- Carries two rollers that press a wafer's edge forward. It slides 8 mm; 300 are needed a year.
- Datum: centre of the push rod's front end, fully forward; x forward, z up.
- Push rod: 8.4 mm end, threaded M3. It pushes and pulls but doesn't guide.
- Guides: two 4 mm pins at y ±17.5, z 0, held by the yoke and running back into a fixed block. The block's face is at x -13.
- Rollers: vertical axes at (15.6, ±60), hung below on M3 studs. The wafer's mid-plane is at z -6.1.
- Below, fixed screw heads reach up to z -4.6.
- At an empty slot the pusher runs fully forward, and neighbouring wafers fill a circle of radius 150 about (159, 0); stay 2 mm clear.
- Load: up to 14 N rearward, shared by the rollers. Low mass counts, as the robot stops at 2 g.

Low mass and a flat, wide shape point to aluminium: 6061, milled from below and above, then anodised.

The hub is 44 mm wide, 6 mm long and 7.4 mm high. Its underside is at z -3.7, which clears the screw heads by 0.9 mm. It holds both guide pins in press fits. The rod's screw passes through a 3.6 mm hole, so the rod finds its own place before it is tightened and doesn't fight the pins.

Two slanting arms reach out to the rollers. They are 5.5 mm high, lower than the hub, to save weight, and taper toward rounded ends of radius 3. Even at an empty slot the ends stay 2.4 mm outside the neighbouring wafers; only the rollers reach further.

With 7 N at 38 mm, an arm's root sees 266 / (5.5 x 5.7² / 6) = 9 MPa. The hub is weaker at its screw hole and sees an estimated 40 MPa, still far below the alloy's yield.

The roller studs screw into M3 threads through the full arm height.

CAD program (CadQuery, mm):

```python
"""Pusher yoke. Its two pins guide it and keep the rollers level; the rod only pushes and pulls.

The origin is on the underside, 3.7 below the centre of the rod's front end.
Names that end in _X count along x from the robot's wrist axis, 107 behind that origin.
"""

from math import sqrt
import cadquery as cq

COUNTERBORE = {3: (6, 3.2)}  # diameter, depth
DOWEL_FIT = 0.02  # reamed under for a press fit, over for a slip fit
WAFER_R = 150
WAFER_X = 270  # its centre when gripped
INNER_R = 5.5  # inside corners of the outline, for a cutter of 10


def both_sides(*spots):
    return [(x, side * y) for x, y in spots for side in (1, -1)]


def from_wafer(radius, y):
    """How far along x a point at y lies from the wafer's centre, on a circle about it."""
    return sqrt(radius**2 - y**2)


STROKE, OVERTRAVEL = 8, 2  # back from fully forward: to open; to where a wafer stops it
CYL_X = 13
CYL_L = 42
CYL_GAP = 2.5
PLATE_T = 2.5
CYL_ROD_X = CYL_X + CYL_L + CYL_GAP + STROKE
PLATE_X = CYL_ROD_X + PLATE_T
ROD_L = 39
GUIDE_W = 44
GUIDE_PIN_D = 4
GUIDE_PIN_Y = 17.5
YOKE_X = PLATE_X + ROD_L  # the rod's end
HUB_L, HUB_W, HUB_H = 6, GUIDE_W, 7.4
YOKE_HOLE_D = 3.6  # the rod's flat end finds its own place before the screw is tightened
ARM_W, ARM_H, ARM_END_R = 4, 5.5, 3
ROLLER_R = 11
ROLLER_Y = 60
ROLLER_X = WAFER_X - from_wafer(WAFER_R + ROLLER_R, ROLLER_Y) + OVERTRAVEL
YOKE_EYES = both_sides((ROLLER_X - YOKE_X, ROLLER_Y))


def symmetric(*half):
    """A polygon's corners, anticlockwise, from those on the left listed rear to front."""
    return [(x, -y) for x, y in half] + list(reversed(half))


def yoke_blank():
    x, y = YOKE_EYES[0]
    return (
        cq.Workplane("XY")
        .polyline(symmetric((0, HUB_W / 2), (x - ARM_W / 2, y), (x + ARM_W / 2, y), (HUB_L, HUB_W / 2)))
        .close()
        .extrude(HUB_H)
        .pushPoints(YOKE_EYES)
        .circle(ARM_END_R)
        .extrude(HUB_H)
        .edges("|Z")
        .filter(lambda edge: edge.Center().x < x + ARM_W / 2)  # the sharp corners, not the tips of the round ends
        .fillet(INNER_R)
    )


# the arms are thinner than the hub
above_arms = (
    cq.Workplane("XY", origin=(0, 0, ARM_H))
    .pushPoints(both_sides((0, HUB_W / 2 + ROLLER_Y)))
    .box(2 * ROLLER_Y, 2 * ROLLER_Y, HUB_H, centered=(True, True, False))
)

yoke = (
    yoke_blank()
    .cut(above_arms)
    .copyWorkplane(cq.Workplane("YZ", origin=(HUB_L, 0, HUB_H / 2)))
    .cboreHole(YOKE_HOLE_D, *COUNTERBORE[3])
    .pushPoints(both_sides((GUIDE_PIN_Y, 0))[:1] + [(-GUIDE_PIN_Y, 0)])
    .hole(GUIDE_PIN_D - DOWEL_FIT)
    .copyWorkplane(cq.Workplane("XY", origin=(0, 0, HUB_H)))
    .pushPoints(YOKE_EYES)
    .hole(3)
)

result = yoke
```
